- Holds one main blade of an unmanned helicopter, and turns about the blade's long axis to set its pitch.
- All distances are from the mast's axis, along the blade.
- Bearings on an 8 mm spindle, all 16 mm outside: radial from 17 to 22, thrust from 40 to 45, radial from 46 to 51. A screw head follows, up to 57.
- Blade root: 14 mm thick, with a round heel of 15.2 mm radius about its bolt. The bolt stands at 95, square to the blade. It is a 6 mm shoulder screw with a 25 mm shank.
- The blade folds about that bolt by hand.
- A pitch arm seats 10 mm from the long axis, on the leading or trailing side, with M3 screws at 28 and 36.
- Pull: 3.85 kN, at 1,550 rpm.
- 60 a year.

Bearings at one end and a flat blade at the other suggest a turned body with a milled fork. I take 7075-T6, since the part's own weight adds to the pull.

The body is 22 mm across and grows to 29 mm at the fork. A 13 mm bore between the 15.99 mm bearing seats leaves the shoulder for the thrust bearing. With a 0.3 mm chamfer on its inner edge it offers 56 mm², so 69 MPa.

The slot is 14.1 mm wide, and the bolt draws the cheeks onto the root. Its floor lies at 70, clear of the screw head and 25 mm from the bolt, so the heel swings freely. The faces are 26 mm apart, 1 mm more than the shank, so the nut clamps. At the bolt each cheek is still 4.85 mm thick. On the nut's side the shank fills only 3.55 mm of that, which bears 1,925 / (3.55 × 6) = 90 MPa.

A milled flat takes the pitch arm. The fork's sides are cut to 23 mm and its nose is rounded. Tumbling breaks the milled edges.

The part in CadQuery (millimetres):

```python
"""Main grip. Along z from the mast; the blade lies in the plane y = 0 and its bolt along y."""

import cadquery as cq

GRIP_ROOT, GRIP_THRUST, GRIP_FORK, BLADE_BOLT, GRIP_END, GRIP_FACE = 17, 40, 62, 95, 106, 13
GRIP_D, GRIP_TAPER, FORK_D, GRIP_SIDE, GRIP_NOSE, GRIP_SLOT, ARM_SEAT = 22, 52, 29, 11.5, 10, 70, 10
SPINDLE_HALF = 51
ARM_HOLES = (28, 36)
BLADE_ROOT = 14
BLADE_BUSH = (8, 6)
FORK_GAP = BLADE_ROOT + 0.1
TIGHT = 0.01
EDGE = 0.3  # chamfer of the square outer edges


def grip_blank():
    """Seats for a 688 bearing at the root, and for a thrust bearing and a second 688 beyond."""
    seat = (16 - TIGHT) / 2
    grip, fork, bore, shoulder = GRIP_D / 2, FORK_D / 2, 16.3 / 2, 13 / 2
    return (
        cq.Workplane("XZ")
        .polyline([
            (seat, GRIP_ROOT + EDGE), (seat + EDGE, GRIP_ROOT),
            (grip - EDGE, GRIP_ROOT), (grip, GRIP_ROOT + EDGE),
            (grip, GRIP_TAPER), (fork, GRIP_FORK),
            (fork, GRIP_END - EDGE), (fork - EDGE, GRIP_END),
            (bore + EDGE, GRIP_END), (bore, GRIP_END - EDGE),
            (bore, SPINDLE_HALF + 1), (seat, SPINDLE_HALF),
            (seat, GRIP_THRUST),
            (shoulder + EDGE, GRIP_THRUST), (shoulder, GRIP_THRUST - EDGE),
            (shoulder, GRIP_ROOT + 5 + EDGE), (shoulder + EDGE, GRIP_ROOT + 5),
            (seat, GRIP_ROOT + 5),
        ])
        .close()
        .revolve(360, (0, 0, 0), (0, 1, 0))
    )


# flats on all four sides and a rounded nose
envelope = (
    cq.Workplane("XY")
    .box(2 * GRIP_SIDE, 2 * GRIP_FACE, GRIP_END, centered=(True, True, False))
    .edges("|Y and >Z")
    .fillet(GRIP_NOSE)
)

# slot for the blade root
slot = (
    cq.Workplane("XY", origin=(0, 0, GRIP_SLOT))
    .box(40, FORK_GAP, 120 - GRIP_SLOT, centered=(True, True, False))
    .edges("|X and <Z")
    .fillet(5)
)

# seat of the pitch arm
arm_seat = cq.Workplane("XY", origin=(-12, 0, GRIP_ROOT)).box(
    12 - ARM_SEAT, 24, GRIP_THRUST + 2 - GRIP_ROOT, centered=(False, True, False)
)
arm_holes = (
    cq.Workplane("YZ", origin=(-ARM_SEAT, 0, 0))
    .pushPoints([(0, z) for z in ARM_HOLES])
    .circle(3 / 2)
    .extrude(8)
)

blade_bolt = (
    cq.Workplane("XZ", origin=(0, GRIP_FACE, BLADE_BOLT))
    .circle(BLADE_BUSH[1] / 2)
    .extrude(2 * GRIP_FACE)
)

result = (
    grip_blank()
    .intersect(envelope)
    .cut(slot)
    .cut(arm_seat)
    .cut(arm_holes)
    .cut(blade_bolt)
)
```
